- Carries smoke from a smoker's cabinet up to a rain cap, and houses a damper.
- Datum: middle of the tube's lower end.
- Below: a flat steel foot with a 56 mm round hole, to which the tube is welded.
- Damper shaft: crosses the tube from left to right, 77.5 up. It is 6 mm thick where it passes the left side and 4 mm at the right, and must turn freely after coating (0.06 mm a surface).
- Damper plate: 52 along the shaft, 54 across it, sweeping 27.2 from the shaft's axis.
- Rain cap: hangs on four straps, 14 wide. They lie against the inside of the four sides, with outer faces 29 from the axis, and are welded 89.5 up.
- Weight carried is small; smoke at 120 °C, rain.
- 30,000 a year.

Flat sides suit everything that meets this tube: four straps, a straight shaft and a rectangular damper plate. I take stock S235 square tube, 60 × 60 × 1. Its 58 mm inside brings the walls exactly to the straps and leaves 1.8 mm beside the sweeping plate.

It is sawn to 100.5, which is 11 above the strap welds. Holes are drilled in a jig, so the two shaft holes line up: 6.5 on the left and 4.5 on the right. Each has 0.5 mm of play, and coating the holes takes 0.12 of it. One 3.5 mm hole in the middle of each side takes a plug weld to the strap behind it.

Sawn tube has no seam to weld and needs no forming tool. Powder goes on after all the welding.

The model, in FreeCAD:

```python
"""Chimney tube. Heights count from the foot's underside, 1.5 below the tube's lower end."""

import FreeCAD as App
import Part
from FreeCAD import Vector

MEDIUM = 1.0
THICK = 1.5
TUBE = 60
TUBE_TOP = 102
STRAP_Z = 91
STRAP_HOLE = 3.5
SHAFT_Z = 79
SHAFT_D = 6
SHAFT_TAIL = 4
SHAFT_PLAY = 0.5


def rounded_block(width, radius):
    block = Part.makeBox(
        width, width, TUBE_TOP - THICK, Vector(-width / 2, -width / 2, THICK)
    )
    upright = [e for e in block.Edges if e.BoundBox.ZLength > 1]
    return block.makeFillet(radius, upright)


result = rounded_block(TUBE, 2 * MEDIUM).cut(rounded_block(TUBE - 2 * MEDIUM, MEDIUM))

# strap holes through all four walls
for axis in (Vector(0, 1, 0), Vector(1, 0, 0)):
    start = Vector(0, 0, STRAP_Z) - axis * TUBE
    result = result.cut(Part.makeCylinder(STRAP_HOLE / 2, 2 * TUBE, start, axis))

# shaft holes, one size per side
for s, d in (-1, SHAFT_D), (1, SHAFT_TAIL):
    result = result.cut(
        Part.makeCylinder(
            (d + SHAFT_PLAY) / 2, TUBE, Vector(0, 0, SHAFT_Z), Vector(s, 0, 0)
        )
    )

Part.show(result)
```
